Each wheel of a sewer robot turns on a stub axle held in a housing in the hull's side; 160 housings are needed a year. With the hull's outer face as datum, the hull offers a 42 mm bore through a 12 mm wall, an O-ring recess round its mouth and four M4 threads on a 54 mm circle. The 17 mm axle runs in two 17 x 35 x 10 angular contact bearings, back to back, from 13 mm inside to 11 mm outside the face, and in a 20 x 35 x 7 seal that ends 19 mm outside. A sprocket hub turns 14 mm inside, the axle's flange 20 mm outside, and the wheel's skirt, 44 mm in bore, begins 5 mm outside. The tyre, 97 mm out and 65 mm below the axle, brings about 600 N upward and 800 N inward, in water and grit.

Both bearings and the seal are 35 mm across, so one bore size serves all three. A 4 mm rib between the bearings, bored to 30 mm, separates their outer rings and takes the 800 N of inward thrust. I turn the piece from 303 stainless steel, which cuts well and needs only passivating. The seats are bored to 34.98 mm for a press fit.

A spigot of 41.96 mm centres the housing in the hull and reaches 13 mm in, 1 mm short of the sprocket's hub. The 65 mm flange is 4 mm thick. It covers the O-ring and has countersunk holes, so no screw head meets the turning skirt.

Outside the flange, a 42 mm nose carries the outer bearing and the seal. It leaves 1 mm all round inside the skirt and 1 mm before the axle's flange. These narrow gaps keep coarse grit from the seal.

CAD program (CadQuery, mm):

```python
"""Axle housing. z runs outward along the axle from the robot's middle; the hull's outer face lies at z = 65."""

import cadquery as cq

CLEARANCE = {2: 2.4, 3: 3.4, 4: 4.5, 5: 5.5, 6: 6.6, 8: 9}

HULL_X = 65
HOUSING_D = 42
AXLE_SEAL = 84
HOUSING_FACE = HULL_X + 4
AXLE_HOUSING = [
    (17.49, 52 + 0.5), (17.49 + 0.5, 52),
    (HOUSING_D / 2 - 0.02 - 0.8, 52), (HOUSING_D / 2 - 0.02, 52 + 0.8),
    (HOUSING_D / 2 - 0.02, HULL_X), (32.5, HULL_X),
    (32.5, HOUSING_FACE - 0.4), (32.5 - 0.4, HOUSING_FACE),
    (21, HOUSING_FACE),
    (21, AXLE_SEAL - 0.5), (21 - 0.5, AXLE_SEAL),
    (17.49 + 0.5, AXLE_SEAL), (17.49, AXLE_SEAL - 0.5),
    (17.49, 66), (15, 66), (15, 62), (17.49, 62),
]

housing = cq.Workplane("XZ").polyline(AXLE_HOUSING).close().revolve(360, (0, 0), (0, 1))

# For ISO 10642 heads.
housing = (
    housing.copyWorkplane(cq.Workplane("XY", origin=(0, 0, HOUSING_FACE)))
    .polarArray(27, 45, 360, 4)
    .cskHole(CLEARANCE[4], 2.24 * 4, 90)
)

result = housing
```
